This cover closes the thumb side of a robot gripper's body and carries the outer pivot of the thumb's base. Datum: centre of the body's underside; x across, y towards the opposite fingers, z up, in mm.
- Frame: joint plane y −22.4; half width there 51 at foot and top, 62 from z 43 to 57; top at z 88.9.
- Frame's M3 threads at x, z: ±54.8, 48.3; ±45.8, 5.3; ±21.5, 83.5. Dowels, 3 mm: ±50, 10.4.
- Pivot: 5 mm, x 0, z 61, head on y −63. The thumb base is 31 wide, round below, and ends at y −59.
- Thumb pin at y −44.45, z 82.5: reachable from both sides.
- Motors, 22 mm, at x ±36.5, z 61, reach y −50.5; a board's plugs reach y −42.4.
- Light pipes, 3 mm: x 6.5, 11.6, 16.7, z 29.5.
- Palm plate's 4-40 screws: x ±33, y −46.5.
- 200 a year.

At 200 a year a casting die would not pay for itself, so I mill the shell from 6061-T6. That decides the inside: every pocket opens to the joint plane. The outer skin slopes, so the pocket goes down in six steps that follow it, to a floor 3.6 mm from the outer face. Pocket corners have a 5.5 mm radius for the cutter.

The thumb base gets a cradle of 17.1 mm radius, open at the top, with 1.6 mm of air on each side. Behind it a 3.6 mm wall holds the pivot. A 6.5 mm hole through each side leads to the thumb pin, but not past the screws: a top screw crosses each hole from z 82 to 85, and a palm screw's tip, at z 84.5, stands 0.3 mm in the pin's way. So the two top screws and the two palm screws at y −46.5 must come out before the pin is pushed through; the four lower screws hold the shell meanwhile.

Screw heads sit in 6.4 mm counterbores, with 7.6 mm of metal under the four lower heads and 28 mm under the two top ones. The upper pair of side counterbores runs out through the rounded corners, so a 6 mm end mill blunts the feather edge there. Where the light pipes press in, the wall is left 7 mm thick to grip them.

The model, in build123d:

```python
"""Thumb shell."""

from functools import cache
from math import acos, atan2, cos, degrees, dist, radians, sin, tan
from typing import NamedTuple
from build123d import *

BODY_HALF, BODY_TOP = 63, 88.9
THUMB_SEAM = -22.4
FOOT_R, FOOT_BLEND, WAIST_BLEND, PANEL_BLEND = 56, 6, 12, 4.2
WAIST_LOW, WAIST_HIGH = 41.4, 59.7
WAIST = [(58.2, -63.2, 21), (65.3, 18, 40), (65.3, 63.2, 16)]  # half plans: x, y, corner radius
CROWN = [(48.6, -52.8, 10.6), (54.8, 18.4, 40), (54.8, 55.5, 8)]
PANELS = [(-1, 23, 25, 34), (1, 16.5, 22, 36)]  # side, lower edge, half width there and at the waist
PANEL_FLANK = [(-1.5, -6), (0, 0), (2, 3.8), (5, 6.5), (10, 8.5), (18, 10)]  # depth, spread
HUMP_WALL, HUMP_R = 3.6, 8.5
THUMB_GAP = 17.1
THUMB_NOTCH = [(THUMB_GAP, 95, 0), (THUMB_GAP, 58.5, 2.6), (12.3, 58.5, 2.6), (0, 75.4, HUMP_R)]
ROOM_R = 5.5  # corners of the pockets
THUMB_CHEEK = [(19.6, 50)]  # the wall beside the thumb ends here
THUMB_ROOMS = {  # floor: half outline
    -39.5: [(37.5, 2.6), (45.3, 13), (57.8, 41), (50.6, 43.5), (50.6, 52), (57.8, 58.5), (47.8, 86.2), (26, 86.2), (25.2, 81), (19.6, 78), *THUMB_CHEEK],
    -45: [(31, 2.6), (45, 20), (50.6, 31), (50.6, 77.5), (19.6, 77.5), *THUMB_CHEEK],
    -49: [(25.5, 3.2), (44, 21), (50.6, 33), (50.6, 77.5), (19.6, 77.5), *THUMB_CHEEK],
    -53: [(14, 3.6), (41, 24), (50.6, 37), (50.6, 69), (45, 77.5), (19.6, 77.5), *THUMB_CHEEK],
    -56: [(20, 16.5), (40, 28.5), (50.6, 40), (50.6, 63), (42, 74), (19.6, 74), *THUMB_CHEEK],
    -59.4: [(25, 21), (31, 36), (47, 40), (45, 64), (19.6, 64), *THUMB_CHEEK]}
THUMB_SCREWS = [(54.8, 48.3), (45.8, 5.3)]
THUMB_TOP_SCREW = (21.5, 83.5)
THUMB_GRIPS = (7.6, 28)
SHELL_BORE = 6.4
LIP_CUTTER, LIP_ASIDE, LIP_DEPTH = 6, 1, 12.9  # blunts the feather edge where a counterbore runs out through the thumb shell's corner
SHELL_DOWEL = (50, 10.4)
PIN_ACCESS = 6.5
LAMPS, LAMP_Z, LAMP_D = (6.5, 11.6, 16.7), 29.5, 3
LAMP_SEAT, LAMP_LEDGE = 7, [(-6, 18), (-6, 21), (2, 21, ROOM_R), (2, 34, 4), (23, 34, ROOM_R), (31, 36), (31, 18)]  # the wall is left thick where it holds the light pipes
PALM_SCREWS = [(-33, -46.5), (33, -46.5), (-47, 13), (47, 13), (0, 48)]
PIVOT_Y, SCISSOR_X, SCISSOR_Z = 44.45, 36.5, 61
EDGE = 0.3
PIN = 5
MODULE = 1
WHEEL_TEETH = 31
WORM_PITCH_D = 12
CENTRES = (MODULE * WHEEL_TEETH + WORM_PITCH_D) / 2
PITCH = {2: 0.4, 2.5: 0.45, 2.845: 0.635, 3: 0.5, 3.505: 0.794, 4: 0.7, 5: 0.8, 8: 1, 10: 0.75, 12: 1}
UNC4 = 2.845
FREE = 0.03
X, Y, Z = Vector(1, 0, 0), Vector(0, 1, 0), Vector(0, 0, 1)


def polar(r, angle, origin=(0, 0)):
    return origin[0] + r * cos(radians(angle)), origin[1] + r * sin(radians(angle))


def heading(p, q):
    return degrees(atan2(q[1] - p[1], q[0] - p[0]))


def outline(corners, radius=0, mirrored=False):
    """A polygon with rounded corners: (x, y), or (x, y, radius). Mirrored, the corners are its right half."""
    corners = [(c[0], c[1], c[2] if len(c) > 2 else radius) for c in corners]
    if mirrored:
        corners += [(-x, y, r) for x, y, r in corners[::-1] if x]
        corners = [c for c in corners if c[0] or c[2]]
    if sum(p[0] * q[1] - q[0] * p[1] for p, q in zip(corners, corners[1:] + corners[:1])) < 0:
        corners.reverse()
    with BuildSketch() as sketch:
        Polygon(*[c[:2] for c in corners], align=None)
        for x, y, r in corners:
            if r:
                fillet(sketch.vertices().sort_by_distance((x, y, 0))[0], r)
    return sketch.sketch


def belt(*discs):
    """The taut outline round discs (centre, radius), listed anticlockwise."""
    sides = [heading(p, q) - degrees(acos((r - s) / dist(p, q))) for (p, r), (q, s) in zip(discs, discs[1:] + discs[:1])]
    with BuildSketch() as sketch:
        with BuildLine():
            for k, (p, r) in enumerate(discs):
                q, s = discs[(k + 1) % len(discs)]
                CenterArc(p, r, sides[k - 1], (sides[k] - sides[k - 1]) % 360)
                Line(polar(r, sides[k], p), polar(s, sides[k], q))
        make_face()
    return sketch.sketch


def prism(sketch, axis, start, end, mode=Mode.ADD):
    """Extrudes a sketch along X (drawn as y, z), Y (drawn as x, z) or Z (drawn as x, y)."""
    plane = {"X": Plane.YZ.offset(start), "Y": Plane.XZ.offset(-start), "Z": Plane.XY.offset(start)}[axis]
    extrude(plane * sketch, amount=abs(end - start), dir={"X": X, "Y": Y, "Z": Z}[axis] * (1 if end > start else -1), mode=mode)


def block(x, y, z, mode=Mode.ADD):
    with Locations((min(x), min(y), min(z))):
        Box(abs(x[1] - x[0]), abs(y[1] - y[0]), abs(z[1] - z[0]), align=Align.MIN, mode=mode)


def spin(profile, mode=Mode.ADD, at=Plane.XY):
    """Revolves a half section (radius, z) about the z of a plane."""
    revolve(at * (Plane.XZ * outline(profile)), Axis(at.origin, at.z_dir), mode=mode)


def both(points):
    return [(side * x, y) for x, y in points for side in (1, -1)]


class Drilling(NamedTuple):
    """A hole from its mouth along a direction: drilled, reamed or tapped, with a countersink or a counterbore (diameter, depth)."""
    at: tuple
    along: Vector
    d: float
    depth: float
    cut: str = "drill"
    blind: bool = False
    sink: float = 0
    seat: tuple = ()

    @property
    def pilot(self):
        return round(20 * {"drill": self.d, "ream": self.d - 0.2, "tap": self.d - PITCH.get(self.d, 0)}[self.cut]) / 20

    @property
    def pilot_depth(self):
        return self.depth + self.blind * {"drill": 0, "ream": 0.8, "tap": 2 * PITCH.get(self.d, 0)}[self.cut]


def reamed(at, along, d, depth, blind=False):
    return Drilling(at, along, d, depth, "ream", blind, sink=round(2 * d) / 2 + 2 * EDGE)


def tapped(at, along, d, depth, blind=True):
    return Drilling(at, along, d, depth, "tap", blind)


def drill(holes):
    for h in holes:
        r = h.d / 2
        mouth = [(h.seat[0] / 2, 0), (h.seat[0] / 2, h.seat[1]), (r, h.seat[1])] if h.seat else [(h.sink / 2, 0), (r, h.sink / 2 - r)] if h.sink else [(r, 0)]
        end = [(h.pilot / 2, h.depth), (h.pilot / 2, h.pilot_depth)] * (h.blind and h.cut != "drill")
        point = h.pilot_depth + h.blind * h.pilot / 2 / tan(radians(70))
        spin([(0, 0), *mouth, (r, h.depth), *end, (0, point)], Mode.SUBTRACT, Plane(h.at, z_dir=h.along))


@cache
def skin():
    """The body: a round foot that flares to the waist, a leaning crown, and a flat panel on either side."""
    waist = outline(WAIST, mirrored=True).face()
    sides = list(waist.outer_wire().order_edges())
    front = min(range(len(sides)), key=lambda k: sides[k].center().Y)
    shares = [360 * side.length / waist.outer_wire().length for side in sides[front:] + sides[:front]]
    starts = [sum(shares[:k]) - 90 - shares[0] / 2 for k in range(len(shares))]
    foot = Face(Wire([Edge.make_circle(FOOT_R, start_angle=a, end_angle=a + share) for a, share in zip(starts, shares)]))
    with BuildPart() as body:
        loft([foot, Pos(0, 0, WAIST_LOW) * waist, Pos(0, 0, WAIST_HIGH) * waist, Pos(0, 0, BODY_TOP) * outline(CROWN, mirrored=True).face()], ruled=True)
        for height, radius in ((WAIST_HIGH, WAIST_BLEND), (WAIST_LOW, WAIST_BLEND), (0, FOOT_BLEND)):
            fillet(body.edges().filter_by_position(Axis.Z, height - 0.01, height + 0.01), radius)
        for side, edge, low, high in PANELS:
            loft([Plane.XZ.offset(-side * (BODY_HALF - depth)) * outline([(low + 0.6 * spread, edge - spread, 5 + 0.6 * spread), (high + 0.7 * spread, 50 + 0.3 * spread, 4 + 0.3 * spread)], mirrored=True)
                  for depth, spread in PANEL_FLANK])
            fillet(body.edges(Select.NEW), PANEL_BLEND)
        block((-80, 80), (-BODY_HALF, BODY_HALF), (-1, 100), Mode.INTERSECT)
    return body.part


def shell_holes(side, seam, side_screws, top_screw, side_grip, top_grip):
    """Screw seats from outside, dowel holes from the seam, and the seats of the pivot bushes."""
    depth = BODY_HALF - abs(seam)
    grips = [(p, side_grip) for p in both(side_screws)] + [(p, top_grip) for p in both([top_screw])]
    return ([Drilling((x, side * BODY_HALF, z), -side * Y, 3.4, depth, seat=(SHELL_BORE, depth - grip)) for (x, z), grip in grips]
            + [reamed((x, seam, z), side * Y, 3 + FREE, 4.5, True) for x, z in both([SHELL_DOWEL])]
            + [reamed((x, side * BODY_HALF, SCISSOR_Z), -side * Y, PIN, HUMP_WALL) for x in ((SCISSOR_X, -SCISSOR_X) if side > 0 else (0,))])


def palm_taps(low, high, depth=5.2):
    return [tapped((x, y, BODY_TOP), -Z, UNC4, depth) for x, y in PALM_SCREWS if low < y < high]


THUMB_SHELL_HOLES = [
    *shell_holes(-1, THUMB_SEAM, THUMB_SCREWS, THUMB_TOP_SCREW, *THUMB_GRIPS), *palm_taps(-BODY_HALF, THUMB_SEAM),
    *[Drilling((x, -BODY_HALF, LAMP_Z), Y, LAMP_D, LAMP_SEAT, "ream") for x in LAMPS],
    *[Drilling((side * 54, -PIVOT_Y, SCISSOR_Z + CENTRES), -side * X, PIN_ACCESS, 54 - THUMB_GAP) for side in (1, -1)]]
THUMB_LIPS = [Drilling((side * (x + LIP_ASIDE), -BODY_HALF, z), Y, LIP_CUTTER, LIP_DEPTH) for x, z in THUMB_SCREWS[:1] for side in (1, -1)]


def room(corners):
    """A pocket's outline, mirrored; its hollow corners are rounded for the cutter."""
    ring = [(-corners[0][0], corners[0][1]), *corners, (-corners[-1][0], corners[-1][1])]
    hollow = [(q[0] - p[0]) * (r[1] - q[1]) > (q[1] - p[1]) * (r[0] - q[0]) for p, q, r in zip(ring, ring[1:], ring[2:])]
    return outline([(x, y, ROOM_R * rounded) for (x, y), rounded in zip(corners, hollow)], mirrored=True)


def hollow_out(seam, rooms):
    """Pockets that step down from the seam and follow the skin."""
    for start, (floor, corners) in zip([seam, *rooms], rooms.items()):
        prism(room(corners), "Y", start, floor, Mode.SUBTRACT)


def cradle(radius, centre, *leans):
    """Room for a finger base: round below, open above, leaning as far as the base swings."""
    return belt((centre, radius), *[(polar(50, 90 - lean, centre), radius) for lean in sorted(leans, reverse=True)])


with BuildPart() as shell:
    add(skin())
    block((-80, 80), (-70, THUMB_SEAM), (-1, 100), Mode.INTERSECT)
    block((-14, 14), (-BODY_HALF, HUMP_WALL - BODY_HALF), (55, 72))
    prism(outline(THUMB_NOTCH, mirrored=True), "Y", -70, THUMB_SEAM, Mode.SUBTRACT)
    prism(cradle(THUMB_GAP, (0, SCISSOR_Z + 1), 0), "Y", THUMB_SEAM, HUMP_WALL - BODY_HALF, Mode.SUBTRACT)
    hollow_out(THUMB_SEAM, THUMB_ROOMS)
    floor = min(THUMB_ROOMS)
    prism(room(THUMB_ROOMS[floor]) & outline(LAMP_LEDGE), "Y", floor, LAMP_SEAT - BODY_HALF)
    drill(THUMB_SHELL_HOLES + THUMB_LIPS)

result = shell.part
```
